- Floor of a 55 kg indoor robot; one a year. Datum: midway between the drive wheels; x sideways, y rearward, mm.
- Skirt inside: x ±320, y −354 to 364.
- Keep clear: castors sweeping 64 radius about (±176, −280) and (±176, 300); tyres at x 263–313, y ±97; bearing blocks, with the plates screwed to them, at x 177–272, y ±45 as they swing, which dip 4.5 into the plate; gearboxes, 56 in diameter, at x 127–177, which swing down to 5 above it.
- M6: pivot brackets at (±176, −80), holes 48 × 30, plus 6 mm dowels 48 apart in x; pillars (±176, −190); castor bridge (±74, 280 and 320); tray (±70, ±112); side brackets (±295; −150, −122, 178, 206); sensor brackets (±249 and ±267, ±192).
- M5: posts (±120, ±120).
- Speakers: 73 openings at (±54, −295), M3 on 63 square. Scanner: 40 head at (0, −225), M4 nuts at x ±32.
- Supported at y −80 and 300.

Everything bolts to one flat piece, so I laser-cut it from 6.35 mm 5052 aluminium, with no folds or welds to pull the holes out of place.

The castors decide the outline: a cross, with ends 200 mm wide. A castor's sweep reaches in to x = 112, which leaves 12 mm. Stepped slots, open to the sides, clear the tyres and the bearing blocks; a narrower third step runs in to x = 122. The wheel slot is 204 mm long and starts at x = 258, 5 mm inside the tyre.

For strength I put all 540 N in the middle of the 380 mm span: 540 × 0.38/4 = 51 N m. The 200 mm tail, less two 6.6 mm holes, has 187 × 6.35²/6 = 1,257 mm³, so the stress is 41 MPa, far below yield.

The pivot brackets' dowel holes are reamed. Inner corners have a 6 mm radius, and the outline is broken by 0.3 mm on both faces, because hands meet it when the plate is lifted.

The part in CadQuery (millimetres):

```python
"""Base plate."""

import cadquery as cq

SKIN = 1.9
STRONG = 3.04
THICK = 4.76
DECK = 6.35
EDGE = 0.3
CLEAR = {3: 3.4, 4: 4.5, 5: 5.5, 6: 6.6, 8: 9}  # clearance holes
CLINCH = {3: (4.2, 6.3, 1.5), 4: (5.4, 7.9, 2), 5: (6.4, 8.7, 2)}  # self-clinching nuts: shank, body, height
DOWEL_D = 6
SIDE_X = 320
NOSE_Y = -354
BACK_Y = 364
SIDE_SCREW_PITCH = 28
SIDE_BRACKET_YS = (-136, 192)
DECK_INSET = 6
DECK_END_W, DECK_FRONT_Y, DECK_BACK_Y = 200, -205, 225  # a cross: the castors swing in its open corners
WHEEL_SLOT_X, WHEEL_SLOT_W, BLOCK_SLOT_X, BLOCK_SLOT_W = 258, 204, 170, 108
GEARBOX_SLOT_X, GEARBOX_SLOT_W = 122, 28
CASTOR_X = 176
REAR_CASTOR_Y = 300
BRIDGE_HOLES = (148, 40)
PIVOT_Y = -80
PIVOT_HOLES = (48, 30)
BUFFER_Y = -190
SCANNER_Y = -225
SCANNER_W = 50
SCANNER_HOLE = 42
DROP_X = 258
DROP_BOLT_PITCH = 18
DROP_BOLT_Y = 192
POST_AT = 120
SIDE_FOOT_X = 295
TRAY_HOLES = (140, 224)
EAR_L = 7
SPEAKER_X = 54
SPEAKER_Y = -295
SPEAKER_CUT = 73
SPEAKER_PITCH = 63


def both(size):
    return size, -size


def corners(width, length):
    return [(x, y) for x in both(width / 2) for y in both(length / 2)]


SIDE_SCREW_YS = [y + dy for y in SIDE_BRACKET_YS for dy in both(SIDE_SCREW_PITCH / 2)]
POSTS = corners(2 * POST_AT, 2 * POST_AT)

SIDES = both(1)  # left, right
PIVOTS, PILLARS = ([(s * CASTOR_X, y) for s in SIDES] for y in (PIVOT_Y, BUFFER_Y))
PIVOT_DOWELS = [(x, 0) for x in both(PIVOT_HOLES[0] / 2)]
DECK_DOWELS = [(px + x, py + y) for px, py in PIVOTS for x, y in PIVOT_DOWELS]
DECK_HOLES = {  # what is bolted to the base plate: its thickness, negative on the underside, and its holes
    "Pivot bracket": (STRONG, [(px + x, py + y) for px, py in PIVOTS for x, y in corners(*PIVOT_HOLES)]),
    "Castor bridge": (THICK, [(x, REAR_CASTOR_Y + y) for x, y in corners(*BRIDGE_HOLES)]),
    "Battery tray": (SKIN, corners(*TRAY_HOLES)),
    "Side bracket": (STRONG, [(s * SIDE_FOOT_X, y) for s in SIDES for y in SIDE_SCREW_YS]),
    "Sensor bracket": (-SKIN, [(x + dx, y) for x, y in corners(2 * DROP_X, 2 * DROP_BOLT_Y) for dx in both(DROP_BOLT_PITCH / 2)]),
}
DECK_BOLTS = [hole for _, holes in DECK_HOLES.values() for hole in holes]
SPEAKERS = [(x, SPEAKER_Y) for x in both(SPEAKER_X)]
SPEAKER_HOLES = [(sx + x, sy + y) for sx, sy in SPEAKERS for x, y in corners(SPEAKER_PITCH, SPEAKER_PITCH)]
SCANNER_EARS = [(x, 0) for x in both(SCANNER_W / 2 + EAR_L)]
SCANNER_HOLES = [(x, SCANNER_Y) for x, _ in SCANNER_EARS]

front, back = NOSE_Y + DECK_INSET, BACK_Y - DECK_INSET
plate = (
    cq.Workplane("XY")
    .center(0, (front + back) / 2)
    .rect(DECK_END_W, back - front)
    .extrude(DECK)
    .union(
        cq.Workplane("XY")
        .center(0, (DECK_FRONT_Y + DECK_BACK_Y) / 2)
        .rect(2 * (SIDE_X - DECK_INSET), DECK_BACK_Y - DECK_FRONT_Y)
        .extrude(DECK)
    )
)

# slots for wheels, bearing blocks and gearboxes, open to the sides
for x, width in (
    (WHEEL_SLOT_X, WHEEL_SLOT_W),
    (BLOCK_SLOT_X, BLOCK_SLOT_W),
    (GEARBOX_SLOT_X, GEARBOX_SLOT_W),
):
    plate = plate.cut(
        cq.Workplane("XY")
        .pushPoints([(side, 0) for side in both(SIDE_X)])
        .rect(2 * (SIDE_X - x), width)
        .extrude(DECK)
    )

plate = plate.edges("|Z").fillet(DECK_INSET)
plate = plate.faces("|Z").edges().chamfer(EDGE)

for d, holes in (
    (CLEAR[6], DECK_BOLTS + PILLARS),
    (DOWEL_D, DECK_DOWELS),
    (CLEAR[5], POSTS),
    (SPEAKER_CUT, SPEAKERS),
    (CLEAR[4], SPEAKER_HOLES),
    (SCANNER_HOLE, [(0, SCANNER_Y)]),
    (CLINCH[4][0], SCANNER_HOLES),
):
    plate = plate.cut(cq.Workplane("XY").pushPoints(holes).circle(d / 2).extrude(DECK))

result = plate
```
